This plate carries a customer's router, hung upside down under a router table, and forms the work surface round the bit. Datum: plate centre, top face.

- Recess in the MDF top: 307 x 230 mm, corners R4.5, 13 deep, with a 20.5 mm ledge all round.
- Hard seats for levelling from above: (±146.5, ±108). M5 threaded seats for holding down: (±134, ±93). Two plain supports: (0, ±108).
- A removable ring drops in at the centre: rim 104 across and 2 thick, skirt 96.5 across and 11.8 deep overall. Its barbs catch under an edge 10 mm down.
- A 6 mm post with an M5 stud 9.8 long screws in at (-58, -33). Its shoulder sits 2 mm down, and it takes 100 N sideways at 28 mm height.

Router bases run up to 170 mm across, and owners drill their own fixing holes. Load is 160 N at the centre, with sag under 0.2 mm. The top must set flush within 0.1 mm. Yearly need: 10,000.

Flatness, stiffness and several threads have to come together in a plate that owners can still drill. I compression mould it in phenolic, 306 x 229 x 12 mm with 1° of draft, round five brass inserts, so no thread is cut in the phenolic.

Four inserts at the corners take M5 levelling screws, reached through holes in the 2 mm of phenolic above them. The fifth holds the post, whose body also stands in a 6.2 mm bore, 2 deep.

The stepped bore has a seat 104.5 across and 2.05 deep, so the ring lies just under the surface. Below that it narrows to 97 at 10 mm depth, then opens to 101 for the barbs.

Holes for the M5 countersunk hold-down screws are drilled afterwards. Their 11 mm countersinks keep the heads 0.3 mm below the surface. Shallow circles of 110, 150 and 170 mm underneath help the owner centre the router. Sag is to be tested.

The model, in CadQuery:

```python
"""Insert plate."""

from math import cos, radians, tan
import cadquery as cq

DRAFT = 1
PLATE_L = 306
PLATE_W = 229
PLATE_R = 4
PLATE_T = 12
LEVEL_IN = 6.5
LEVEL_AT = [(i * (PLATE_L / 2 - LEVEL_IN), j * (PLATE_W / 2 - LEVEL_IN)) for i in (-1, 1) for j in (-1, 1)]
LEVEL_BUSH_D, LEVEL_BUSH_L, LEVEL_WAIST = 7, 10, 6.2  # the corner screws run in brass inserts, moulded in from below
LOCK_X = 134
LOCK_Y = 93
LOCK_CONE = 10.4
LOCK_SINK = 0.3
LOCK_AT = [(i * LOCK_X, j * LOCK_Y) for i in (-1, 1) for j in (-1, 1)]
SMALL_HOLE_AT, SMALL_HOLE_D = (-124, -81), 3
GUIDE_CIRCLES, GUIDE_W, GUIDE_DEPTH = (110, 150, 170), 1.5, 0.4  # grooves that centre the router's base
OUTER_D = 104
PLATE_BORE = 97
RING_T = 2
RING_PLAY = 0.25
LAND_H = 10
RING_SINK, EASE = 0.05, 0.4  # each seat is a little deeper than its ring, and both rims are chamfered, so that the work rides over
SEAT_H = RING_T + RING_SINK
PIN_AT = (-58, -33)
PIN_SINK, PIN_BORE = 2, 6.2  # the pin's body stands in a bore, on a moulded-in brass insert
M5 = 5
M5_HOLE = 5.5
BUSH = {5: (8, PLATE_T - PIN_SINK), 6: (9, 9), 8: (11, 11)}


def lathe(points):
    """A solid of revolution about z from corners (radius, z)."""
    return cq.Workplane("XZ").polyline(points).close().revolve(360, (0, 0, 0), (0, 1, 0))


def slope(height, angle=DRAFT):
    return height * tan(radians(angle))


def ring_seat(ring_d, bore):
    """Outline (radius, z) of a ring's stepped seat, from the top face down to the edge that its barbs catch."""
    rim = ring_d / 2 + RING_PLAY
    return [(rim + EASE, 0), (rim, -EASE), (rim, -SEAT_H), (bore / 2 + slope(LAND_H - SEAT_H), -SEAT_H), (bore / 2, -LAND_H)]


def moulded_plate():
    outline = cq.Sketch().rect(PLATE_L, PLATE_W).vertices().fillet(PLATE_R)
    plate = cq.Workplane("XY").placeSketch(outline).extrude(-PLATE_T, taper=DRAFT)
    relief = PLATE_BORE / 2 + RING_T
    plate = plate.cut(lathe([(0, 0), *ring_seat(OUTER_D, PLATE_BORE), (relief, -LAND_H), (relief, -PLATE_T), (0, -PLATE_T)]))
    for d in GUIDE_CIRCLES:
        groove = cq.Workplane("XY", origin=(0, 0, -PLATE_T)).circle((d + GUIDE_W) / 2).circle((d - GUIDE_W) / 2).extrude(GUIDE_DEPTH)
        plate = plate.cut(groove)
    plate = plate.cut(bush(M5).translate((*PIN_AT, -PLATE_T)))
    plate = plate.pushPoints([PIN_AT]).cboreHole(M5, PIN_BORE, PIN_SINK)
    for x, y in LEVEL_AT:
        plate = plate.cut(level_bush().translate((x, y, -PLATE_T)))
    return plate.pushPoints(LEVEL_AT).hole(M5_HOLE)


def bush(thread):
    """Hexagonal brass insert with a waist, flush with the underside of its moulding."""
    flats, length = BUSH[thread]
    waist = cq.Workplane("XY", origin=(0, 0, length / 3)).circle(flats).circle(flats / 2 - 0.5).extrude(length / 3)
    return cq.Workplane("XY").polygon(6, flats / cos(radians(30))).circle(thread / 2).extrude(length).cut(waist)


def level_bush():
    """Round brass insert, knurled on both sides of its waist."""
    bore, r, waist, third = M5 / 2, LEVEL_BUSH_D / 2, LEVEL_WAIST / 2, LEVEL_BUSH_L / 3
    return lathe([(bore, 0), (r, 0), (r, third), (waist, third), (waist, 2 * third), (r, 2 * third), (r, LEVEL_BUSH_L), (bore, LEVEL_BUSH_L)])


result = (
    moulded_plate()
    .pushPoints(LOCK_AT)
    .cskHole(M5_HOLE, LOCK_CONE + 2 * LOCK_SINK, 90)
    .pushPoints([SMALL_HOLE_AT])
    .hole(SMALL_HOLE_D)
)
```
